In a powered glove, a cord closes the little finger. It comes out on the finger's pad side and ends in a loop round the finger. This part protects the back of the finger from that loop.

- Datum: the finger's axis is x; +y points to the back of the finger. The loop lies in the plane x = 0.
- The gloved finger is 20 mm in diameter here.
- The loop is a spliced cord 1.8 mm thick. It must not slip off sideways.
- The cord pulls with up to 110 N, half of it on each side of the loop.
- A webbing band round the finger begins 5.5 mm from the loop, toward the hand.
- It is attached to the glove's stretch fabric.
- Sweat, knocks against tools.
- 50 a year.

Bare, the loop would press with 55 N / (10 mm × 1.8 mm) = 3.1 N/mm², which cuts into a finger. A stiff shell 8 mm wide brings that to 0.7 N/mm² and still leaves 1.5 mm to the band.

The shell has an inner radius of 10 mm and covers 190 degrees, so its ends reach just past the sides of the finger. The pad side stays free for gripping.

It is 2 mm thick, with a groove of 2.4 mm diameter sunk 1 mm into it. That seats the 1.8 mm cord and leaves 1 mm of wall below. The outer edges are chamfered so that they don't catch.

Eight 1.1 mm holes, four on each side of the groove, let it be sewn to the fabric without glue. Fifty a year do not pay for a mould, so it is laser sintered in PA12.

The part in OpenSCAD (millimetres):

```openscad
// Small saddle. Spreads the pull of the tendon's eye over the back of a digit.

$fn = 96;

saddle_width = 8;
saddle_wall = 1.0;
saddle_rim = 2.0;
saddle_groove = 2.4;
saddle_arc = 190;
saddle_hole = 1.1;  // for the needle
saddle_hole_x = 2.6;
saddle_hole_angles = [-65, -45, 45, 65];
diameter = 20;

chamfer_height = 1.6;
chamfer_width = saddle_rim - saddle_wall;
eps = 0.01;

// x across the saddle, y outwards from its axis
module section() {
    side = saddle_width / 2;
    inner = diameter / 2;
    outer = inner + saddle_rim;

    difference() {
        polygon([
            [-side, inner],
            [side, inner],
            [side, outer - chamfer_height],
            [side - chamfer_width, outer],
            [-side + chamfer_width, outer],
            [-side, outer - chamfer_height]
        ]);
        translate([0, inner + saddle_wall + saddle_groove / 2])
            circle(d = saddle_groove);
    }
}

module saddle() {
    difference() {
        // The arc lies about the x axis, with its middle on +y
        rotate([0, 90, 0])
            rotate([0, 0, 90 - saddle_arc / 2])
                rotate_extrude(angle = saddle_arc, $fn = 360)
                    rotate(-90)
                        section();

        for (angle = saddle_hole_angles, x = [-saddle_hole_x, saddle_hole_x])
            rotate([angle - 90, 0, 0])
                translate([x, 0, diameter / 2 - saddle_rim])
                    cylinder(d = saddle_hole, h = 2 * saddle_rim + eps);
    }
}

saddle();
```
